Design the propeller that turns anticlockwise, seen from above, on a small ducted quadcopter. Take the top of the motor's bell as zero height.

The bell is 18 mm across. Its 1.5 mm shaft stands 4.6 mm above it, with a fine straight knurl from 1.0 to 3.5 mm. The duct's wall is at 32.8 mm radius where it is tightest. A guard overhead comes down to 13.9 mm at the axis and about 11 mm near the wall. At the rear a deck, 6 mm up, also covers one side of the disc from 24 mm out.

It must lift 39 g in hover at about 17,300 rpm and 63 g at 22,000 rpm, where the motor gives 4.5 mN m. Propellers are what owners break most, so this one has to come off with a simple tool, without harm to the motor. It flies in dry air from 5 to 35 °C; humidity will vary. We use 400,000 a year.

Nylon 6 is tough enough for blades that strike things, and injection moulding forms hub and blades in one shot.

The three blades reach 62.6 mm across, which leaves about 1.5 mm to the duct's wall. Their angle falls from 25° at 9 mm out to 11° at the tip, as the speed rises. At 22,000 rpm a blade of about 0.24 g pulls with 0.24 g × 18 mm × (2,304 rad/s)² = 23 N. Over some 5 mm² at the root that is about 5 MPa.

The bore is 1.44 mm, so it grips the shaft by 0.06 mm. Full torque asks for 4.5 / 0.75 = 6 N at the shaft's surface, and the knurl helps. Nylon swells with moisture, so the bore is to be gauged once conditioned.

Only a central boss rests on the bell. The hub's skirt stops 0.8 mm above it, and a thin fork fits in that gap to lift the propeller. The hub is cored from below, with three ribs round the boss.

The model, in CadQuery:

```python
"""Propeller CCW."""

import math
import cadquery as cq

SHAFT_D = 1.5
PROP_R = 31.3
HUB_D = 10.4
HUB_H = 5.9
HUB_GAP = 0.8
BLADE_Z = 2.6
BLADE_T = 0.9
PROP_GRIP = 0.06
BLADE = [(4.0, -2.4, 2.6, 2.2), (9.0, -4.4, 4.8, 4.2), (14.5, -5.5, 6.3, 4.0), (20.0, -5.7, 5.7, 3.2), (25.5, -5.8, 3.7, 2.2), (31.5, -6.4, 0.2, 1.3)]


def tan(degrees):
    return math.tan(math.radians(degrees))


def turned(points):
    return cq.Workplane("XZ").polyline(points).close().revolve(360, (0, 0, 0), (0, 1, 0))


def block(xs, ys, tip, root, draft=0.0):
    """A rib or pocket along z, to its sizes at the tip and growing toward its root."""
    width, depth = abs(xs[1] - xs[0]), abs(ys[1] - ys[0])
    more = 2 * abs(root - tip) * tan(draft)
    return (
        cq.Workplane("XY", origin=(sum(xs) / 2, sum(ys) / 2, tip))
        .rect(width, depth)
        .workplane(offset=root - tip)
        .rect(width + more, depth + more)
        .loft(ruled=True)
    )


def camber(back, front, rise):
    """Trailing edge, middle and leading edge of a blade's mean line."""
    return (back, BLADE_Z - rise / 2 - 0.15), ((back + front) / 2, BLADE_Z + 0.03 * (front - back) + 0.1), (front, BLADE_Z + rise / 2 - 0.15)


def section(x, back, middle, front):
    """The outline of a blade at a distance x from the shaft."""
    half = (BLADE_T + 0.1) / 2
    return (
        cq.Workplane("YZ", origin=(x, 0, 0))
        .moveTo(back[0], back[1] + 0.3)
        .threePointArc((middle[0], middle[1] + half), (front[0], front[1] + 0.35))
        .lineTo(front[0], front[1] - 0.35)
        .threePointArc((middle[0], middle[1] - half), (back[0], back[1] - 0.3))
        .close()
        .val()
    )


def make_propeller_ccw():
    r = HUB_D / 2
    sections = [section(x, *camber(*row)) for x, *row in BLADE]
    blade = cq.Workplane(obj=cq.Solid.makeLoft(sections)).intersect(
        cq.Workplane("XY").circle(PROP_R).extrude(10, both=True)
    )

    # The boss seats on the bell, and the skirt leaves a gap for the fork that lifts the propeller off
    p = turned([(0, 0), (1.8, 0), (1.8, HUB_GAP), (r, HUB_GAP), (r - 0.1, HUB_H - 0.4), (r - 0.5, HUB_H), (0, HUB_H)])
    for angle in (0, 120, 240):
        p = p.union(blade.rotate((0, 0, 0), (0, 0, 1), angle))

    # The hub is cored from below round the boss that grips the shaft
    p = p.cut(turned([(1.8, HUB_GAP), (r - 1, HUB_GAP), (r - 1.15, HUB_H - 1.1), (1.9, HUB_H - 1.1)]))
    rib = block((1.5, r - 0.8), (-0.35, 0.35), HUB_GAP + 0.2, HUB_H - 0.8, 0.6)
    for angle in (0, 120, 240):
        p = p.union(rib.rotate((0, 0, 0), (0, 0, 1), angle))

    bore = (SHAFT_D - PROP_GRIP) / 2
    return p.cut(turned([(0, 0), (bore + 0.3, 0), (bore, 0.3), (bore, HUB_H - 1), (0, HUB_H - 1)]))


result = make_propeller_ccw()
```
